The rear end of a servo motor needs a removable housing over its position sensor, with the cable's receptacle on top. Distances count rearward from the motor's seat face.

- The seat lies on a step 76 mm across and 4 mm high. From it rises a pilot, 56.94 mm across and 6 mm long, with a 1.5 mm O-ring in its groove.
- Four M3 threads, 5.6 mm deep, stand on a 35 mm radius at 45 degrees to the vertical.
- Inside: the bearing's boss, 55.2 mm across, reaches back to 9.5 mm, and the sensor's base, 54.5 mm across, to 12.5 mm. Behind them stands a 47 mm circuit board; its plug and wires reach back to 33 mm.
- Receptacle: 22.5 mm square flange, M2.5 screws on a 17 mm square, body 12 mm across, 8 mm deep with its contacts. It points straight up. Its rubber gasket, 19 mm across and 2 mm thick, is to be pressed to 1.5 mm.
- At most 60 mm long behind the seat.
- IP67, hosed down daily; 10,000 a year.

A cup, a screw collar and a square tower in one watertight piece call for a die casting. A380 also screens the sensor electrically.

The cup tapers from 62 to 59 mm outside, with walls of 2.5 to 3 mm, and its inner end lies 34.5 mm behind the seat, clear of the wires. The whole cap ends at 37 mm. The mouth is bored to 57 mm for the O-ring, with a chamfer that leads it in. Seat and bore are turned together, so the cap closes metal to metal.

The collar is 78.4 mm across, enough for the M3 screws outside the seal. Between them it is cored out, to avoid thick metal that would cast porous. A short skirt covers the step and stops 0.1 mm short of the face below.

The tower matches the receptacle's 22.5 mm flange. A 14 mm bore takes its body, and a recess 1.5 mm deep sets the gasket's squeeze. The M2.5 threads are blind, so they cannot leak.

The model, in build123d:

```python
"""Encoder cap. Z points to the rear and Y up; z = 0 on the face below the motor's step, so the seat is at z = 4."""

from functools import cache
from math import cos, radians, sin, tan
from build123d import *

TAP_DRILL = {2: 1.6, 2.5: 2.05, 3: 2.5, 4: 3.3, 8: 6.8}
CLEAR = {2: 2.4, 2.5: 2.9, 3: 3.4, 4: 4.5}
DRILL_POINT = 140
STOCK = 0.5  # left on die castings for turning
GASKET = 1.5
GASKET_ROOM = 0.2  # between a gasket's edge and the metal that stops its joint
HOUSING_L = 119
SHIELD_Z = HOUSING_L
SHIELD_L = 34
CAP_STEP_R, CAP_STEP_H = 38, 4  # the cap's seat, raised inside its skirt so that the screws' holes stay blind
CAP_PILOT_D = 57
CAP_PILOT_L = 6
CORNER_ANGLES = (45, 135, 225, 315)
CAP_SCREW_R = 35
CAP_Z = SHIELD_Z + SHIELD_L
COLLAR_R, COLLAR_L, CUP_R, CAP_L = 39.2, 12.5, (31, 29.5), 41
CAP_WALL, TOWER_BORE, TOWER_GASKET_D = 2.5, 14, 19
COLLAR_POCKET = (34, 5.4, 34)  # radius, width and half the arc
TOWER, TOWER_Y, TOWER_SCREWS, TOWER_HOLE = 22.5, 46.6, 17, (2.5, 7.3, 8.3)
TOWER_Z = CAP_Z + CAP_L - TOWER / 2 - 0.3
UP = (Align.CENTER, Align.CENTER, Align.MIN)
CUT = Mode.SUBTRACT


def polar(r, angle):
    return r * cos(radians(angle)), r * sin(radians(angle))


def circle_of(r, angles, z=0):
    return [(*polar(r, a), z) for a in angles]


def corners(w, h):
    return [(x * w / 2, y * h / 2) for x, y in ((1, 1), (-1, 1), (-1, -1), (1, -1))]


def top_plane(y, z):
    """Level at height y, its origin at station z; its own y points to the front."""
    return Plane((0, y, z), x_dir=(1, 0, 0), z_dir=(0, 1, 0))


def outline(points):
    """A face through (x, y) or (x, y, corner radius)."""
    face = Face(Wire.make_polygon([p[:2] for p in points]))
    if face.normal_at().Z < 0:
        face = Face(Wire.make_polygon([p[:2] for p in points[::-1]]))
    for radius in {p[2] for p in points if len(p) == 3}:
        places = [Vector(p[:2]) for p in points if p[2:] == (radius,)]
        face = face.fillet_2d(radius, [v for v in face.vertices() if any((v.center() - p).length < 1e-6 for p in places)])
    return face


def half_section(points):
    """The same through (r, z), to be revolved about Z."""
    return Plane.XZ * outline(points)


def ring_section(r0, r1, z0, z1):
    return half_section([(r0, z0), (r1, z0), (r1, z1), (r0, z1)])


def tapped(size, thread, depth):
    """A blind tapped hole, from z = 0 down."""
    core = TAP_DRILL[size] / 2
    point = core / tan(radians(DRILL_POINT / 2))
    section = [(0, 0), (size / 2, 0), (size / 2, -thread), (core, -thread), (core, -depth), (0, -depth - point)]
    return Solid.revolve(half_section(section), 360, Axis.Z)


def turned_over(z):
    """A place at z from which Z points the other way."""
    return Location((0, 0, z), (180, 0, 0))


def rounded(w, h, radius):
    return outline([(x, y, radius) for x, y in corners(w, h)])


def disc(d):
    return Face(Wire.make_circle(d / 2))


def arc_slots(r, width, half_arc, angles):
    """Curved slots on one circle."""
    with BuildSketch() as slots:
        for a in angles:
            SlotArc(Edge.make_circle(r, start_angle=-half_arc, end_angle=half_arc).rotate(Axis.Z, a), width)
    return slots.faces()


def drafted(face, height, draft, nose=0):
    """A boss, or the steel that forms a pocket: it narrows from z = 0 up, and its end may be rounded."""
    rim = face.outer_wire()
    top = rim.offset_2d(-height * tan(radians(draft)), Kind.INTERSECTION)
    solid = Solid.make_loft([rim, top.moved(Pos(0, 0, height))], ruled=True)
    return solid.fillet(nose, solid.edges().group_by(Axis.Z)[-1]) if nose else solid


def recess(face):
    """A gasket's room, from z = 0 up: the screws pull the rim round it down on metal."""
    return drafted(Face(face.outer_wire().offset_2d(GASKET_ROOM)), GASKET, 2)


def bored(contour):
    """What a boring bar takes out along a contour."""
    return half_section([(0, contour[0][1]), *contour, (0, contour[-1][1])])


TOWER_AT, TOWER_FOOT = TOWER_Z - CAP_Z, CUP_R[1] - 6
SKIRT_R, SKIRT_END = CAP_STEP_R + 0.1, 0.1  # the skirt stands clear of the motor's step and of the face below it
CAP_CORE = [(SKIRT_R - STOCK + 0.1, -STOCK), (SKIRT_R - STOCK - 0.1, CAP_STEP_H - STOCK), (CAP_PILOT_D / 2 - STOCK + 0.1, CAP_STEP_H - STOCK), (CAP_PILOT_D / 2 - STOCK - 0.05, COLLAR_L),
            (CUP_R[1] - CAP_WALL, CAP_L - CAP_WALL, 1.5), (0, CAP_L - CAP_WALL)]  # the inside as cast
CAP_BORE = [(SKIRT_R, SKIRT_END), (SKIRT_R, CAP_STEP_H), (CAP_PILOT_D / 2 + 0.4, CAP_STEP_H), (CAP_PILOT_D / 2, CAP_STEP_H + 1), (CAP_PILOT_D / 2, CAP_STEP_H + CAP_PILOT_L + 0.5),
            (CAP_PILOT_D / 2 - 1.5, CAP_STEP_H + CAP_PILOT_L + 2)]


def tower_room():
    """The bore for the receptacle and the recess for its gasket."""
    return [Location(top_plane(TOWER_Y, TOWER_AT)) * turned_over(0) * room for room in (drafted(disc(TOWER_BORE), TOWER_Y - TOWER_FOOT, 2), recess(disc(TOWER_GASKET_D)))]


@cache
def cap_casting():
    with BuildPart() as casting:
        revolve(half_section([(0, -STOCK), (COLLAR_R + 0.1, -STOCK), (COLLAR_R - 0.2, COLLAR_L, 0.8), (CUP_R[0], COLLAR_L, 0.8), (CUP_R[1], CAP_L, 1.5), (0, CAP_L)]), Axis.Z)
        with Locations(top_plane(TOWER_FOOT, TOWER_AT)):
            add(drafted(rounded(TOWER + 0.5, TOWER + 0.5, 2), TOWER_Y - TOWER_FOOT, 0.7))
        revolve(half_section([(0, -STOCK), *CAP_CORE]), Axis.Z, mode=CUT)
        with Locations((0, 0, CAP_STEP_H - STOCK)):  # the collar is cored out between its screws
            add([drafted(slot, COLLAR_L - CAP_WALL - CAP_STEP_H + STOCK, 3, 1) for slot in arc_slots(*COLLAR_POCKET, range(0, 360, 90))], mode=CUT)
        add(tower_room(), mode=CUT)
    return casting.part


with BuildPart() as cap:
    add(cap_casting())
    revolve(ring_section(0, COLLAR_R + 1, -1, SKIRT_END), Axis.Z, mode=CUT)
    revolve(bored(CAP_BORE), Axis.Z, mode=CUT)
    with Locations(*circle_of(CAP_SCREW_R, CORNER_ANGLES)):
        Cylinder(CLEAR[3] / 2, COLLAR_L, align=UP, mode=CUT)
    with Locations(top_plane(TOWER_Y, TOWER_AT)), Locations(*corners(TOWER_SCREWS, TOWER_SCREWS)):
        add(tapped(*TOWER_HOLE), mode=CUT)

result = cap.part
```
